An air cylinder moves a dosing block to and fro by 20 mm. The block must come off for washing while this link stays on the cylinder. Heights are from the block's sole, x from its middle, depths from its rear face.

- Block: 50 mm wide, 42 mm high.
- Two 4 mm rods with M4 ends clamp the block on: x=±18.5, height 38.5.
- Cylinder's bolt: height 17; head 8.5 x 4.7 mm towards the block; neck 5 mm, 7.3 mm long, then an 8 mm spacer. It must not force the block sideways.
- Rear stop: a screw meets the back at x=19.5, height 17.
- Plastic foot below: two M2.5 screws, x=±12.5, depth 6.
- Room behind the block: 14 mm.
- 68 N pushing, 51 N pulling; powder, washing.
- 20 a year.

The link has to pull, push and still let the block find its own line. So the cylinder's bolt is held loosely: a 10 mm slot, 5 mm deep in the front face, takes the 8.5 mm head, and the 5 mm neck runs through a 6 mm hole. The 7 mm of metal left behind the slot gives the 7.3 mm neck 0.3 mm of play. The slot is open at the top.

The body is 50 x 42 x 12 mm, the block's own outline, and leaves 2 mm of the room behind. The rods screw into M4 threads 8.5 mm deep, and the foot into two M2.5 threads from below. Beside the slot the top has no holes: nothing screws in there, and even a blind hole 3 mm wide and 3 mm deep would hold powder.

At the rear stop 51 N acts 19.5 mm off centre. On the 7 mm web beside the bolt's hole that makes 995 / 294 = 3.4 MPa. It is milled from 316 flat bar, and the holes in its sole follow with the bar on edge.

The model, in FreeCAD:

```python
"""Yoke. The block's sole lies at z = 24, its rear face at y = 36 and its middle at x = 0."""

import math
import FreeCAD as App
import Part
from FreeCAD import Vector

UP = Vector(0, 0, 1)
BACK = Vector(0, 1, 0)
PITCH = {2.5: 0.45, 4: 0.7}
DRILL_POINT = 140


def both(size):
    return (-size, size)


def tap(shape, mouth, way, d, depth):
    pitch = PITCH[d]
    core = round((d - pitch) * 20 + 0.01) / 20
    drilled = depth + 2 * pitch
    point = core / 2 / math.tan(math.radians(DRILL_POINT / 2))
    shape = shape.cut(Part.makeCylinder(d / 2, depth, mouth, way))
    shape = shape.cut(Part.makeCylinder(core / 2, drilled, mouth, way))
    return shape.cut(Part.makeCone(core / 2, 0, point, mouth + way * drilled, way))


HALF_W = 25
CYLINDER_Z = 41
BLOCK_Z = (24, 66)
BLOCK_CHAMFER = 3
YOKE_Y = (36, 36 + 12)
YOKE_MID = sum(YOKE_Y) / 2
ROD_D = 4
ROD_X = 18.5
ROD_Z = 62.5
POST_X = 12.5
YOKE_SLOT = (10, 5)  # width, depth
BOLT_NECK = 5

# block with its upper corners chamfered
outline = Part.makePolygon([Vector(x, YOKE_Y[0], z) for x, z in (
    (-HALF_W, BLOCK_Z[0]),
    (HALF_W, BLOCK_Z[0]),
    (HALF_W, BLOCK_Z[1] - BLOCK_CHAMFER),
    (HALF_W - BLOCK_CHAMFER, BLOCK_Z[1]),
    (-HALF_W + BLOCK_CHAMFER, BLOCK_Z[1]),
    (-HALF_W, BLOCK_Z[1] - BLOCK_CHAMFER),
    (-HALF_W, BLOCK_Z[0]),
)])
yoke = Part.Face(outline).extrude(BACK * (YOKE_Y[1] - YOKE_Y[0]))

# round-bottomed slot, open at the top
r = YOKE_SLOT[0] / 2
slot_top = BLOCK_Z[1] + r
a = Vector(-r, YOKE_Y[0], slot_top)
b = Vector(-r, YOKE_Y[0], CYLINDER_Z)
c = Vector(r, YOKE_Y[0], CYLINDER_Z)
d = Vector(r, YOKE_Y[0], slot_top)
slot = Part.Wire([
    Part.LineSegment(a, b).toShape(),
    Part.Arc(b, Vector(0, YOKE_Y[0], CYLINDER_Z - r), c).toShape(),
    Part.LineSegment(c, d).toShape(),
    Part.LineSegment(d, a).toShape(),
])
yoke = yoke.cut(Part.Face(slot).extrude(BACK * YOKE_SLOT[1]))

# rod, rest and bolt holes
for x in both(ROD_X):
    yoke = tap(yoke, Vector(x, YOKE_Y[0], ROD_Z), BACK, ROD_D, 8.5)
for x in both(POST_X):
    yoke = tap(yoke, Vector(x, YOKE_MID, BLOCK_Z[0]), UP, 2.5, 4.5)
yoke = yoke.cut(Part.makeCylinder((BOLT_NECK + 1) / 2, YOKE_Y[1] - YOKE_Y[0] - YOKE_SLOT[1],
                                  Vector(0, YOKE_Y[0] + YOKE_SLOT[1], CYLINDER_Z), BACK))

result = yoke.removeSplitter()
Part.show(result)
```
